A racing drone's nose camera, 28 mm wide, 22 high, 12 deep and 11 g, needs a mount on the lower deck that lets the pilot set its upward tilt and lock it. Taking the deck's surface below the camera's middle as datum, the camera's M2 side threads lie 14.5 mm up, two M3 deck screws stand 11.5 mm ahead at 8 mm to either side, and the 15.5 mm lens looks forward over them. Crashes reach 50 g from any side, which is 5.5 N at the camera; the yearly need is 200.

Two side screws on one line already make a tilt axis, so a U-shaped bracket with a cheek on each side is enough: loosen, tilt, tighten. The cheeks stand 28 mm apart inside, are 10 mm wide and end in a round about a 2.3 mm hole. At 14.5 mm up, the camera's corner swings on a 12.5 mm radius and clears the bracket's floor by 1 mm at any angle.

A 24 mm wide tongue runs 15 mm forward to the deck screws. It is narrower than the flat between the bends, so it does not disturb them.

Sheet of 1 mm is enough. A 50 g blow from the side puts 2.75 N on each cheek, about 37 N mm on 1.67 mm³, or 22 MPa. The blank is laser-cut and bent twice. I choose 5052-H32 because it bends to a 1 mm inside radius, where 6061-T6 tends to crack.

The model, in CadQuery:

```python
"""Camera bracket. Its origin is on the deck, under the camera's pivot."""

import cadquery as cq

PLATE_T = 1.5
FOOT_H = 12
Z_BOTTOM = FOOT_H
Z_DECK = Z_BOTTOM + PLATE_T
M3_CLEAR = 3.2
SIDES = (1, -1)  # left, right


def both(x, y):
    return [(x, y), (-x, y)]


BRACKET_HOLES = both(8, -72.5)
CAMERA = (28, 12, 22)
CAMERA_AT = (0, -61, Z_DECK + 14.5)
BRACKET_T, BRACKET_R, CHEEK_W, CHEEK_HOLE, TONGUE_W, TONGUE_Y = 1, 1, 10, 2.3, 24, -76


def bracket_tongue():
    front = TONGUE_Y - CAMERA_AT[1]
    return (
        cq.Workplane("XY")
        .box(TONGUE_W, -front, BRACKET_T, centered=(True, False, False))
        .translate((0, front, 0))
        .edges("|Z and <Y")
        .fillet(2)
        .faces(">Z")
        .workplane(origin=(0, 0, 0))
        .pushPoints([(x, y - CAMERA_AT[1]) for x, y in BRACKET_HOLES])
        .hole(M3_CLEAR)
    )


half, high = CAMERA[0] / 2 + BRACKET_T, CAMERA_AT[2] - Z_DECK

inside = (
    cq.Workplane("XY")
    .box(2 * (half - BRACKET_T), CHEEK_W, high - BRACKET_T, centered=(True, True, False))
    .edges("|Y and <Z")
    .fillet(BRACKET_R)
    .translate((0, 0, BRACKET_T))
)
bracket = (
    cq.Workplane("XY")
    .box(2 * half, CHEEK_W, high, centered=(True, True, False))
    .edges("|Y and <Z")
    .fillet(BRACKET_R + BRACKET_T)
    .cut(inside)
)

for s in SIDES:
    bracket = bracket.union(
        cq.Workplane("YZ", origin=(s * (half - BRACKET_T / 2), 0, high))
        .circle(CHEEK_W / 2)
        .extrude(BRACKET_T / 2, both=True)
    )
bracket = bracket.cut(
    cq.Workplane("YZ", origin=(0, 0, high)).circle(CHEEK_HOLE / 2).extrude(half, both=True)
)

result = bracket.union(bracket_tongue())
```
